The outer cheek of a humanoid's left elbow is wanted, 3,000 a year. It rides on the link below the elbow and hides the joint. Datum: the elbow axis, along x outward from the arm's middle; y back, z toward the shoulder.

- The upper arm's drum, Ø67.6, ends at x = 25.5 and turns inside the cheek, from 30° back to 150° bent forward.
- The link's wall lies at x = 26.5 to 30.5. It has two M2.5 threads on lands at x = 31.3, at y = 1 and 19, z = -42. Ribs and the forearm's wires lie on its outside, out to x = 34.3.
- Six M3 screws on Ø23 about the axis hold the link to its drive. They must be reachable with the cheek on.
- A Ø40 trim disc is bonded over that access.
- An inner cover meets the cheek at x = 0.
- The elbow strikes the floor early in a fall.

An elbow that lands first wants a stiff cover, and the drum turns 0.7 mm from it. I choose a 2 mm die casting in A380, painted. It draws outward along the elbow axis, so wells, window and disc seat all form without slides.

The room for the drum starts at 35.1 mm radius, tapers 1° and ends at x = 26.2. The cheek's rim there clears the drum's end by 0.7 mm; no side wall stands as near. Above a line that slopes down toward the front, the side wall is left away: there the upper arm swings past as the elbow bends. Only the cheek itself runs on up, outside the link's wall.

A Ø33 window gives a key access to the six screws on Ø23. Round it lies a recess of Ø40.3 with its floor at x = 35.9, which centres the trim disc. The cheek curves away, and at the disc's front, back and top edges its surface lies 0.6 to 0.7 mm below that floor: cut straight into the cheek, the recess would have no rim there, and a bond as narrow as 0.6 mm. So a round land of Ø44 is raised to x = 36.4 about the axis, and the recess is sunk 0.5 mm into it. That leaves a rim 1.8 mm wide, and a bond 3.7 mm wide all round. The two fixing screws sink into wells and bear on 1.8 mm floors.

CAD program (build123d, mm):

```python
"""Left outer elbow."""

import math
from bisect import bisect
from collections import namedtuple
from functools import cache
from itertools import accumulate
from types import SimpleNamespace as Sizes
from build123d import *

ELBOW_AT = (0, -25.5, -66)
FOREARM_AT = (0, 10, -100)
WALL, SKIN, SEAM = 4, 2, 0.2  # frames, covers, and the gap between two covers
DRAFT = 1.5
SHUT_OFF = 3
LEAD_IN = 0.4
PITCH = {2: 0.4, 2.5: 0.45, 3: 0.5, 4: 0.7, 5: 0.8, 6: 1}
X, Y, Z = Vector(1, 0, 0), Vector(0, 1, 0), Vector(0, 0, 1)
AXES = {"x": X, "y": Y, "z": Z}


def point(axis, u, v, w):
    """The point at w along the axis; u and v are the other two coordinates in the order x, y, z."""
    return Vector(*{"x": (w, u, v), "y": (u, w, v), "z": (u, v, w)}[axis])


def polar(radius, angles):
    return [(radius * math.cos(math.radians(a)), radius * math.sin(math.radians(a))) for a in angles]


def facing(origin, normal):
    """A plane whose x runs along the link's x, or along its y where the normal is x."""
    normal = Vector(normal).normalized()
    across = Y if abs(normal.X) > 0.7 else X
    return Plane(origin, across - normal * across.dot(normal), normal)


def peg(axis, u, v, d, w0, w1, draft=DRAFT):
    """A round post of diameter d at w0 that narrows toward w1 (widens, with a negative draft)."""
    length, base = abs(w1 - w0), facing(point(axis, u, v, w0), AXES[axis] * (w1 - w0))
    return Solid.make_cone(d / 2, d / 2 - length * math.tan(math.radians(draft)), length, base) if draft else Solid.make_cylinder(d / 2, length, base)


def block(xs, ys, zs):
    return Solid.make_box(*(abs(b - a) for a, b in (xs, ys, zs)), Plane((min(xs), min(ys), min(zs))))


def belt(axis, circles, w, grow=0.0):
    """The outline that runs anticlockwise round circles (u, v, r), moved out by grow. A negative r is an inside corner."""
    circles = [(u, v, r + grow) for u, v, r in circles]
    normals = []
    for (u, v, r), (p, q, s) in zip(circles, circles[1:] + circles[:1]):
        normals.append(math.atan2(q - v, p - u) - math.acos((r - s) / math.hypot(p - u, q - v)))
    on = lambda c, a: point(axis, c[0] + c[2] * math.cos(a), c[1] + c[2] * math.sin(a), w)
    edges = []
    for k, c in enumerate(circles):
        a, b = normals[k - 1], normals[k]
        sweep = (b - a) % math.tau if c[2] > 0 else -((a - b) % math.tau)
        edges += [Edge.make_three_point_arc(on(c, a), on(c, a + sweep / 2), on(c, b)), Edge.make_line(on(c, b), on(circles[(k + 1) % len(circles)], b))]
    return Wire(edges)


def pad(axis, circles, w0, w1, draft=DRAFT, grow=0.0):
    """A prism on a belt at w0 that narrows toward w1 (widens, with a negative draft)."""
    if not draft:
        return Solid.extrude(Face(belt(axis, circles, w0, grow)), AXES[axis] * (w1 - w0))
    return Solid.make_loft([belt(axis, circles, w0, grow), belt(axis, circles, w1, grow - abs(w1 - w0) * math.tan(math.radians(draft)))], ruled=True)


def turned(profile, plane=Plane.XY):
    """A solid of revolution from (r, z) corners, about the plane's normal."""
    return plane * Solid.revolve(Face(Wire.make_polygon([(r, 0, z) for r, z in profile])), 360, Axis.Z)


Flat = namedtuple("Flat", "plane spots d height through", defaults=(0,))  # a round face, cleared to that height; through: the bore by which it is reached from behind
Bore = namedtuple("Bore", "plane spots d depth")  # a fit, with a lead-in
Drilled = namedtuple("Drilled", "plane spots d depth sink tool", defaults=(0, 0))  # depth at full diameter; sink: the countersink's diameter; tool: its cutter's, where that trims ribs
Tapped = namedtuple("Tapped", "plane spots d depth")  # depth of thread
DRILL_POINT = math.tan(math.radians(20))  # 140 degree drills
TAP_RUNOUT = 2.5  # pitches that the drill goes beyond the thread


def feature_profile(f):
    r = f.d / 2
    if isinstance(f, Flat):
        return [(0, 0), (r, 0), (r, f.height), (0, f.height)]
    if isinstance(f, Bore):
        return [(0, -f.depth), (r, -f.depth), (r, -LEAD_IN), (r + LEAD_IN, 0), (r + LEAD_IN, 0.3), (0, 0.3)]
    if isinstance(f, Tapped):
        core, floor = r - PITCH[f.d] / 2, f.depth + TAP_RUNOUT * PITCH[f.d]
        return [(0, -floor - core * DRILL_POINT), (core, -floor), (core, -f.depth), (r, -f.depth), (r, 1), (0, 1)]
    cone = [(f.tool / 2, (f.tool - f.sink) / 2), (f.tool / 2, 4), (0, 4)] if f.tool else [(f.sink / 2 + 1, 1), (0, 1)]
    mouth = [(r, r - f.sink / 2), *cone] if f.sink else [(r, 1), (0, 1)]
    return [(0, -f.depth - r * DRILL_POINT), (r, -f.depth), *mouth]


def on(axis, side, w, spots=((0, 0),)):
    """A plane at w along an axis that looks to one side, and the spots (the other two coordinates of the link) on it."""
    plane = facing(AXES[axis] * w, AXES[axis] * side)
    return plane, [tuple(plane.to_local_coords(point(axis, *spot[:2], w)))[:2] for spot in spots]


def quadrant(wide, deep, n, crease):
    """Fine runs of points from (wide, 0) to (0, deep). A crease (share of the width, rise) gives a nearly flat face its own run."""
    share, rise = crease or (0, 0)
    last = math.acos(share ** (n / 2))
    rise = min(rise, deep / 3)
    side = [(wide * abs(math.cos(t)) ** (2 / n) if share or k < 200 else 0, (deep - rise) * (math.sin(t) / math.sin(last)) ** (2 / n)) for k in range(201) for t in [last * k / 200]]
    return [side, [(wide * share * k / 20, deep - rise * (k / 20) ** 2) for k in range(20, -1, -1)]] if share else [side]


def spline(fine, steps):
    run = [0, *accumulate((b - a).length for a, b in zip(fine, fine[1:]))]

    def at(s):
        i = min(bisect(run, s), len(fine) - 1) - 1
        return fine[i] + (fine[i + 1] - fine[i]) * ((s - run[i]) / (run[i + 1] - run[i]))

    step = run[-1] / steps
    ways = [(fine[1] - fine[0]).normalized() * step, (fine[-1] - fine[-2]).normalized() * step]
    return Edge.make_spline([at(step * k) for k in range(steps + 1)], ways, parameters=list(range(steps + 1)), scale=False)


def section(row, along, pull, side, parting, lean, shear, crease, bow):
    """The half of a section that stands on the parting, leaning in by the draft; the whole section if the pull runs along the body."""
    u, a0, a1, b0, b1, n0, n1, mid = row
    across_a = pull == "xyz".replace(along, "")[0]
    a, b = ((a0 + a1) / 2, mid) if pull == along else (parting, mid) if across_a else ((a0 + a1) / 2, parting)

    def runs(sa, sb):
        wide, deep, out = abs((a1 if sa > 0 else a0) - a), abs((b1 if sb > 0 else b0) - b), []
        for run in quadrant(wide, deep, n1 if sb > 0 else n0, crease if sb < 0 else None):
            if across_a:
                run = [(p, q * (1 - min(lean * p / deep, 0.6 * p / wide)), p) for p, q in run]
            else:
                run = [(p * (1 - min(lean * q / wide, 0.6 * q / deep)), q, q) for p, q in run]
            out.append([point(along, a + sa * p, b + sb * q, u + shear * h + bow * (p / wide) ** 2) for p, q, h in run])
        return out

    def arch(first, second):
        second = [run[::-1] for run in second[::-1]]
        return [*first[:-1], first[-1] + second[0][1:], *second[1:]]

    if pull == along:
        parts = arch(runs(1, 1), runs(-1, 1)) + arch(runs(-1, -1), runs(1, -1))
    elif across_a:
        parts = arch(*([run[::-1] for run in runs(side, sb)[::-1]] for sb in (-1, 1)))
    else:
        parts = arch(runs(1, side), runs(-1, side))
    edges = [spline(run, 3 if len(run) < 50 else 8 if len(run) < 250 else 16) for run in parts]
    return Wire(edges if pull == along else [*edges, Edge.make_line(parts[-1][-1], parts[0][0])])


def crown(row, depth, na, nb):
    """Rows that close the body over depth beyond a row. na, nb: how square it ends in a and in b (2 is round)."""
    u, a0, a1, b0, b1, *rest = row
    a, b = (a0 + a1) / 2, rest[2] if len(rest) > 2 else (b0 + b1) / 2
    shrink = lambda t, n: (1 - t ** n) ** (1 / n)
    return [(u + depth * t, a + (a0 - a) * f, a + (a1 - a) * f, b + (b0 - b) * g, b + (b1 - b) * g, *rest)
            for t in (0.25, 0.5, 0.7, 0.83, 0.92, 0.965, 0.985) for f, g in [(shrink(t, na), shrink(t, nb))]]


def fine_rows(rows):
    """Rows at steps of about half a millimetre, on curves that pass through the given ones and never overshoot them."""
    steps = [row_step(a, b) for a, b in zip(rows, rows[1:])]
    rates = [[(v - u) / h for u, v in zip(a, b)] for a, b, h in zip(rows, rows[1:], steps)]
    slopes = [rates[0], *([2 * p * q / (p + q) if p * q > 0 else 0 for p, q in zip(a, b)] for a, b in zip(rates, rates[1:])), rates[-1]]
    out = []
    for k, h in enumerate(steps):
        count = math.ceil(2 * h)
        for t in (i / count for i in range(count)):
            out.append([(1 + 2 * t) * (1 - t) ** 2 * a + t * (1 - t) ** 2 * h * p + t * t * (3 - 2 * t) * b + t * t * (t - 1) * h * q
                        for a, b, p, q in zip(rows[k], rows[k + 1], slopes[k], slopes[k + 1])])
    return [*out, list(rows[-1])]


def row_step(a, b):
    return math.hypot(b[0] - a[0], max(abs(v - u) for u, v in zip(a[1:5], b[1:5])))


def hollowed(rows, wall, closed, past):
    """The rows of the room inside a wall. It ends inside a closed end and runs past an open one."""
    out, us = [], [r[0] for r in rows]
    for r in rows:
        if us[0] + wall * closed[0] * 1.15 <= r[0] <= us[-1] - wall * closed[1] * 1.15:
            near = [(s, math.sqrt(max(wall * wall - (s[0] - r[0]) ** 2, 0))) for s in rows[bisect(us, r[0] - wall):bisect(us, r[0] + wall)]]
            out.append([r[0], *(max(s[i] + w for s, w in near) if i % 2 else min(s[i] - w for s, w in near) for i in (1, 2, 3, 4)), *r[5:]])
    onward = lambda a, b: [v + (v - u) * past / abs(a[0] - b[0]) for v, u in zip(a, b)]
    return [onward(out[0], out[6])] * (not closed[0]) + out + [onward(out[-1], out[-7])] * (not closed[1])


def skin(rows, along, pull, side=1, parting=0, wall=0, closed=(False, False), crease=None, fold=None, step=9, seams=0, slant=0, bevel=None):
    """A smooth solid through rows, on one side of a parting, or the room inside its wall. fold: (u, bow) of a crease round the body. seams: the draft of its open ends;
    slant: the degrees by which the parting leans back on its way down; bevel: the u of a second, level crease. A wedge on each open end of the room lets the core shut on the cavity at a slope."""
    rows = sorted((*r, (r[3] + r[4]) / 2)[:8] for r in rows)
    breaks = [fold and fold[0], bevel]
    cuts = [0, *(k for k, r in enumerate(rows) if r[0] in breaks), len(rows) - 1]
    fine = [row for a, b in zip(cuts, cuts[1:]) for row in fine_rows(rows[a:b + 1])[:-1]] + [list(rows[-1])]
    fine = hollowed(fine, wall, closed, 1.5) if wall else fine
    run = [0, *accumulate(row_step(a, b) for a, b in zip(fine, fine[1:]))]
    marks = [0, *(run[k] for k, r in enumerate(fine) if r[0] in breaks), run[-1]]
    slope, base = math.tan(math.radians(DRAFT)), parting - side * (1.5 if wall else 0.5)

    def wire(s, wedge=0):
        i = min(bisect(run, s), len(fine) - 1) - 1
        row = [a + (b - a) * (s - run[i]) / (run[i + 1] - run[i]) for a, b in zip(fine[i], fine[i + 1])]
        near = [max(0, 1 - gone / 45) for gone in (s, run[-1] - s)]
        leans = [slope if shut else math.tan(math.radians(seams)) for shut in closed]
        shear = leans[0] * near[0] - leans[1] * near[1] if pull != along else 0
        bow = fold[1] * max(0, 1 - (abs(row[0] - fold[0]) / 80) ** 2) ** 2 if fold else 0
        foot, rise = base - row[0] * math.tan(math.radians(slant)), wedge * math.tan(math.radians(SHUT_OFF))
        height = abs(row[(1 if pull == "xyz".replace(along, "")[0] else 3) + (side > 0)] - foot)
        return section([row[0] + rise * (height + 5), *row[1:]], along, pull, side, foot, slope * (pull != along), shear - rise, crease, bow)

    spans = [[wire(a + (b - a) * k / count) for k in range(count + 1)] for a, b in zip(marks, marks[1:]) for count in [max(round((b - a) / step), 6)]]
    if wall and pull != along:
        spans = [[wire(0, -1), spans[0][0]]] * (not closed[0]) + spans + [[spans[-1][-1], wire(run[-1], 1)]] * (not closed[1])
    if len(spans) == 1:
        return Solid.make_loft(spans[0])
    solid = Solid(Shell([Face(spans[0][0]), *(face for span in spans for face in Shell.make_loft(span).faces()), Face(spans[-1][-1])]))
    return solid.fix()


def shell(rows, along, pull, side=1, parting=0, wall=SKIN, **how):
    return skin(rows, along, pull, side, parting, **how), skin(rows, along, pull, side, parting, wall, **how)


Moulding = namedtuple("Moulding", "pull side parting top under drilled slant", defaults=((), 0))


def beyond(pull, w, side):
    """All that lies on one side of w."""
    spans = [(w, w + side * 700) if axis == pull else (-1500, 1500) for axis in "xyz"]
    return block(*spans)


def past_parting(form, side):
    return beyond(form.pull, 0, side).rotate(Axis.X, form.slant).moved(Pos(AXES[form.pull] * form.parting))


def shaped(solid, plus=(), less=()):
    with BuildPart() as body:
        add(solid)
        for extra in plus:
            add(extra, clean=False)
        for gone in less:
            add(gone, clean=False, mode=Mode.SUBTRACT)
    return body.part


COVER_SCREW = 2.5
COVER_FLOOR = 1.8
SKIN_HOLE = 2.5


def moulding(pull, side, parting, bodies, top_plus=(), top_less=(), under_plus=(), under_less=(), studs=(), posts=(), pilot=2.35, holes=(), slant=0):
    """studs (u, v, w, d): a sunk boss that lands at w, for a screw from outside. posts (u, v, w): a boss that ends at w, with a pilot hole for a tapping screw from inside.
    holes (axis, u, v, w, countersink): a small hole in the skin at w, cored if it lies along the pull and else drilled."""
    top, under = bodies
    drilled = [Drilled(*on(axis, math.copysign(1, w), w, [(u, v)]), SKIN_HOLE, SKIN + 2, *sink) for axis, u, v, w, *sink in holes if axis != pull]
    under_plus = [*under_plus, *(peg(pull, u, v, SKIN_HOLE + 0.2, w - side * (SKIN + 2), w + side * 1.5, 1) for axis, u, v, w, *_ in holes if axis == pull)]
    far = lambda w: w + side * 95
    wells = [peg(pull, u, v, 2 * d + 0.4, w + side * COVER_FLOOR, far(w), -0.75) for u, v, w, d in studs]
    bosses = [peg(pull, u, v, 2 * d + 3.4, w, far(w), -0.75) for u, v, w, d in studs] + [peg(pull, u, v, 5.4, w, far(w), -0.5) for u, v, w in posts]
    pins = [peg(pull, u, v, d + 0.5, w - side * 0.5, w + side * (COVER_FLOOR + 0.5), 1) for u, v, w, d in studs] + [peg(pull, u, v, pilot, w - side * 0.5, w + side * 9.5, 0.5) for u, v, w in posts]
    under = shaped(shaped(under, under_plus, [*under_less, *bosses]), pins)
    return Moulding(pull, side, parting, shaped(top, top_plus, [*top_less, *wells]), under, drilled, slant)


def moulded(form):
    """Lays a moulding into the part that is being built."""
    add(form.top, clean=False)
    add(past_parting(form, -form.side), clean=False, mode=Mode.SUBTRACT)
    add(form.under, clean=False, mode=Mode.SUBTRACT)
    for f in form.drilled:
        add(turned(feature_profile(f)).moved(f.plane.location * Pos(*f.spots[0])), clean=False, mode=Mode.SUBTRACT)


GEAR_WALL = 2
WINDING_GAP = 1
LID_PLATE = 2
LID_BOSS_HEIGHT = 2.5
PAD_T = 0.3
PHASE_ANGLES, THERMISTOR_ANGLES, THERMISTOR_PIN = (30, 150, 270), (66, 74), 0.7
TRACK_FACE = 1.4
FLANGE = 7.5


def drive_sizes(**given):
    s = Sizes(**given)
    s.gear_length = sum(s.gear_faces) + 5
    s.gear_end = -s.bearing_width - s.gear_length
    s.motor = s.gear_end - GEAR_WALL  # the motor's room begins here
    s.stack = s.motor - WINDING_GAP - s.winding
    s.winding_end = s.stack - s.stack_length - s.winding
    s.board = s.winding_end - s.board_gap
    s.board_d, s.tracks, s.pad = s.stator - 1, s.board + TRACK_FACE, s.board - s.board_t - PAD_T
    s.lid = LID_BOSS_HEIGHT - s.length  # the rear mounting face
    s.rear = s.lid + LID_PLATE
    s.mounts, s.ring_screws, s.lid_screws = polar(s.circle / 2, s.mount_angles), polar(s.circle / 2 - 2, s.ring_angles), polar(s.stator / 2 + 2, (90, 270))
    s.front_pins, s.rear_pins = polar(s.circle / 2 - 2, (90, 270) * s.pinned), polar(s.circle / 2, (30, 150) * s.pinned)
    s.outputs, s.dowel = polar(s.output_circle / 2, range(0, 360, 60)), polar(s.output_circle / 2, (90,))
    s.keys, s.stator_key = polar((s.bearing_outside + s.gear_ring) / 4, range(45, 360, 90)), [(s.bearing_outside / 2 - 1.2, 0)]
    s.contacts = [(*p, d) for d, angles in ((s.phase_pin, PHASE_ANGLES), (THERMISTOR_PIN, THERMISTOR_ANGLES)) for p in polar(s.stator / 2 - 4, angles)]
    return s


SMALL = drive_sizes(name="Small", d=60, length=51, circle=55, screw=2.5, mount_angles=range(45, 360, 90), ring_angles=range(0, 360, 90), pinned=False, lid_edge=0.7,
                    bearing_bore=30, bearing_outside=41, bearing_width=5, gear_faces=(4.5, 4.5), gear_ring=36, key_d=2, tube="Cable tube", tube_length=40,
                    stator=50, stator_bore=35, stack_length=14, winding=3, rotor_bore=29, torques=(0.55, 1.7), amps=(7.8, 24), phase_pin=1.5, board_gap=2, board_t=1.2, board_name="Driver board",
                    bearing_hub=25, ring_bore=38, pilot=44, output_circle=23, output_screw=3, output_thread=6.5, output_pilot=14, dowel_d=2.5, dowel_length=14, hub=35, plate=62.5)
SEAM_DRAFT = 0.6
ELBOW_ROWS = [(-50, -33.6, 37, -23.7, 43.6, 2.7, 2.4), (-41, -33.9, 37.4, -24.1, 43.9, 3.8, 3.4), (-28, -33.9, 37.3, -24.4, 40, 4.1, 4.1), (-14, -34, 36.7, -29, 34.6, 4.2, 4.5), (0, -34, 36.4, -32, 32, 4.6, 4.6)]
ELBOW_ROWS += crown(ELBOW_ROWS[-1], 32, 4.6, 2)
LUG_RISE = 4.6  # of a cover screw above the lid that the ring lies on
DISC_D, DISC_RECESS, DISC_WINDOW = 40, 0.5, 33
DISC_LAND = 44  # it carries the recess's floor and rim where the cheek curves away


def disc_seat(axis, side, face):
    """The recess for a disc, taken from the top; and the window under it, through which the output's screws are reached."""
    floor = face - side * DISC_RECESS
    return peg(axis, 0, 0, DISC_D + 0.3, floor, floor + side * 5, -2), peg(axis, 0, 0, DISC_WINDOW, floor - side * 6, floor + side, 2)


ELBOW_OUTPUT = 19
ARM = Sizes(s=SMALL, hub=facing((0, 0, 0), -Z), seat=facing(Vector(ELBOW_AT) + X * ELBOW_OUTPUT, X), band=33.8, cap=34.6, hub_radius=SMALL.hub / 2, hub_wall=4, edge=-8, wire=62,
            outline=[(-15.5, -10.5, 3), (-13.6, -40, 3), (2.5, -62, 3), (14.5, -40, 4), (16, -10.5, 3)],
            room=[(-13, -7, 2), (-10, -43, 2), (-1, -50, 2), (12.5, -37, 2), (13.4, -7, 2)])  # it opens into the drum, where the key for the output's screws has room
ELBOW_RING = -44.5
ELBOW_FACE, ELBOW_CHEEK = ELBOW_OUTPUT + FLANGE, ELBOW_ROWS[4][2]
ELBOW_MOUTH = [(-70, -55, 3), (70, -11, 3), (70, 70, 3), (-70, 70, 3)]
ELBOW_STUDS = {1: [(FOREARM_AT[1] + y, -42, ELBOW_FACE + WALL + 0.8, COVER_SCREW) for y in (-9, 9)], -1: [(FOREARM_AT[1] + y, ELBOW_RING + LUG_RISE, -27.5, COVER_SCREW) for y in (-6, 6)]}


@cache
def outer_elbow_form():
    recess, window = disc_seat("x", 1, ELBOW_CHEEK)
    # The land is a ring that starts inside the window's edge, and is rooted 4 mm down in the cheek.
    inside, outside, root = DISC_WINDOW / 2 - 0.5, DISC_LAND / 2, ELBOW_CHEEK - 4
    land = turned([(inside, root), (outside + 4 * math.tan(math.radians(DRAFT)), root), (outside, ELBOW_CHEEK), (inside, ELBOW_CHEEK)], facing((0, 0, 0), X))
    room = [peg("x", 0, 0, 2 * ARM.cap + 1, -2, ELBOW_FACE - 0.3, 1), pad("x", ELBOW_MOUTH, -2.2, ELBOW_FACE - 0.3, 2)]
    return moulding("x", 1, SEAM / 2, shell(ELBOW_ROWS, "z", "x", 1, closed=(False, True), step=5, seams=SEAM_DRAFT), top_plus=[land], top_less=[recess], under_plus=[window, *room], studs=ELBOW_STUDS[1], holes=[("x", -6, -45, 35.4)])


CABLES = []


def listed(vector):
    return [round(v, 6) for v in vector]


Run = namedtuple("Run", "place across corners flat", defaults=(False,))  # on one body


def wire(loom, *runs):
    """The loom bends at three diameters, or at the radius that a corner gives."""
    stations = []
    for place, across, corners, flat in (Run(*run) for run in runs):
        points, across = [place.point(c[:3]) for c in corners], place.way(across)
        legs = [(b - a).normalized() for a, b in zip(points, points[1:])]
        across = (across - legs[0] * across.dot(legs[0])).normalized()
        stations.append((place.body, points[0], legs[0], across, flat))
        for corner, at, before, after in zip(corners[1:], points[1:], legs, legs[1:]):
            angle = before.get_angle(after)
            reach = (*corner, 3 * loom[0][0])[3] * math.tan(math.radians(angle / 2))
            stations.append((place.body, at - before * reach, before, across, flat))
            across = across.rotate(Axis((0, 0, 0), before.cross(after)), angle)
            stations.append((place.body, at + after * reach, after, across, flat))
        stations.append((place.body, points[-1], legs[-1], across, flat))
    for d, colour, (u, v), beside in loom:
        through = [[body, listed(at + (across * beside if flat else across * u + way.cross(across) * v)), listed(way)] for body, at, way, across, flat in stations]
        CABLES.append(dict(d=d, finish=f"{colour} rubber", through=through))


with BuildPart() as cover:
    moulded(outer_elbow_form())

result = cover.part
```
